Design the sleeve that holds a winding spindle's two bearings in its mounting plate. There are two spindles in a machine, so 24 sleeves a year.

Datum is the plate's front face, on the spindle's axis. The plate is 16 mm thick, with a 54 mm bore and four M4 threads on a 62 mm circle. The bearings are 20 x 42 x 12 mm, with a 22 mm spacer between them, and the stack runs from 40 mm behind the datum to 6 mm in front.

A cap in front has a 41.9 mm spigot and presses the outer rings back with up to 6 kN; its screws go through to the plate. A lock nut, 32 mm across, turns behind the rear bearing, and a belt pulley starts 51 mm behind the datum. In front, a guard leaves a space 74 mm across. The belt pulls with about 200 N at 900 rpm.

Both bearings need one straight seat, so the 42 mm bore runs in a single cut from the front to a lip at the back. It is bored with the outside pilot held in a collet, which keeps the spindle true to the plate.

The lip is 3 mm thick and 3 mm high. The cap's 6 kN shears it over π × 42 × 3 = 396 mm², or 15 MPa, which 6061-T6 carries easily. Its 36 mm opening clears the lock nut by 2 mm all round, and the sleeve ends 43 mm behind the plate's face, 8 mm short of the pulley.

The wall is 6 mm. A flange 72 mm across and 8 mm thick rests on the plate and fits inside the guard. Its four 4.5 mm holes let the cap's screws pass, so one set of screws holds both pieces.

The part in CadQuery (millimetres):

```python
"""Cartridge."""

import cadquery as cq

CLEAR = {3: 3.4, 4: 4.5, 5: 5.5, 6: 6.6, 8: 9}  # ISO 273 clearance holes
LEAD_IN, SLIP = 0.5, 0.03  # chamfer on what fits; what comes off a shaft that slips into its bore

CARTRIDGE_D = 54
FLANGE_D = 72
FLANGE_T = 8
FLANGE_SCREWS = 62  # bolt circle
JOURNAL_END = -40

body_r = (CARTRIDGE_D - SLIP) / 2
flange_r = FLANGE_D / 2

# A turned contour (radius, z), with a lead-in on each free corner.
CARTRIDGE = [
    (body_r - LEAD_IN, -43),
    (body_r, -43 + LEAD_IN),
    (body_r, 0),
    (flange_r - LEAD_IN, 0),
    (flange_r, LEAD_IN),
    (flange_r, FLANGE_T - LEAD_IN),
    (flange_r - LEAD_IN, FLANGE_T),
    (21 + LEAD_IN, FLANGE_T),
    (21, FLANGE_T - LEAD_IN),
    (21, JOURNAL_END),
    (18 + LEAD_IN, JOURNAL_END),
    (18, JOURNAL_END - LEAD_IN),
    (18, -43),
]


def make_cartridge():
    return (
        cq.Workplane("XZ")
        .polyline(CARTRIDGE)
        .close()
        .revolve(360, (0, 0, 0), (0, 1, 0))
        .copyWorkplane(cq.Workplane("XY", origin=(0, 0, FLANGE_T)))
        .polarArray(FLANGE_SCREWS / 2, 45, 360, 4)
        .hole(CLEAR[4], FLANGE_T)
    )


result = make_cartridge()
```
